At bow and stern of a small underwater vehicle, a cross member carries a vertical thruster. This part holds one end of that cross member above the deck rail. Take the deck rail's top face as datum. The part stands on it, on a rail 20 mm wide. A tee plate lies on the outboard face, with M5 holes at 10 and 30 mm up. The cross member is 20 mm square, its axis is 60 mm up, and it butts on the inboard face with an M5 thread 14 mm deep in its end. A corner bracket under it, with an M5 hole 38 mm up on the post's inboard face, keeps it from turning on its end screw. The thruster gives 50 N up or down, 67 mm out from the post's axis, shared by two of these parts. Sea water, rinsed afterwards. Twenty a year.

Each post takes 25 N and 25 x 67 = 1.7 N m. On a 20 x 20 slotted rail with a section modulus of about 770 mm³ that is 2 MPa, so strength settles nothing. The joints do. The cross member's end screw lies on its axis and resists the 1.7 N m by friction alone, so the corner bracket takes it: 22 mm below that axis, its screw in the post holds 1.7 / 0.022 = 77 N. The slots take the nuts of the tee plate and the bracket at any height, and no holes have to be drilled for them.

I saw 6063-T6 rail to 70 mm, which brings its top level with the cross member's. One 5.5 mm hole crosses it at 60 mm. An 8.8 mm counterbore, 6 mm deep from outboard, puts the screw's head on the slot's floor. From there an M5 x 25 passes 14 mm of post and leaves 11 mm in the cross member's thread. The ends stay plain, because the tee plate ties the foot.

The part in FreeCAD (millimetres):

```python
"""End post."""

import FreeCAD as App
import Part
from FreeCAD import Vector

M5_CLEAR = 5.5
RAIL, RAIL_CORNER, RAIL_CORE = 20, 1, 4.2
SLOT_W, SLOT_LIP, SLOT_ROOM, SLOT_DEPTH, SLOT_FLOOR = 6, 2, 11, 6, 5.8
END_BORE = 8.8  # counterbore of the screws in the cross rails' ends
HALF = RAIL / 2
POST_L = 70


def bore(d, at, along, depth):
    return Part.makeCylinder(d / 2, depth, Vector(*at), Vector(*along))


def rail_outline():
    """The section's corners, anticlockwise."""
    floor, lip = HALF - SLOT_DEPTH, HALF - SLOT_LIP
    flank = floor + (SLOT_ROOM - SLOT_FLOOR) / 2
    slot = [(SLOT_W / 2, HALF), (SLOT_W / 2, lip), (SLOT_ROOM / 2, lip), (SLOT_ROOM / 2, flank), (SLOT_FLOOR / 2, floor)]
    side = [(HALF, HALF), *slot, *((-x, y) for x, y in slot[::-1])]
    return [Vector(c * x - s * y, s * x + c * y, 0) for c, s in ((1, 0), (0, 1), (-1, 0), (0, -1)) for x, y in side]


length = POST_L
cross_hole = POST_L - HALF

outline = rail_outline()
rail = Part.Face(Part.makePolygon(outline + outline[:1])).extrude(Vector(0, 0, length))
corners = [
    e for e in rail.Edges
    if abs(abs(e.CenterOfMass.x) - HALF) < 0.01 and abs(abs(e.CenterOfMass.y) - HALF) < 0.01
]
rail = rail.makeFillet(RAIL_CORNER, corners)
rail = rail.cut(Part.makeCylinder(RAIL_CORE / 2, length))

rail = rail.cut(bore(M5_CLEAR, (HALF, 0, cross_hole), (-1, 0, 0), RAIL))
rail = rail.cut(bore(END_BORE, (HALF, 0, cross_hole), (-1, 0, 0), SLOT_DEPTH))

result = rail.removeSplitter()
Part.show(result)
```
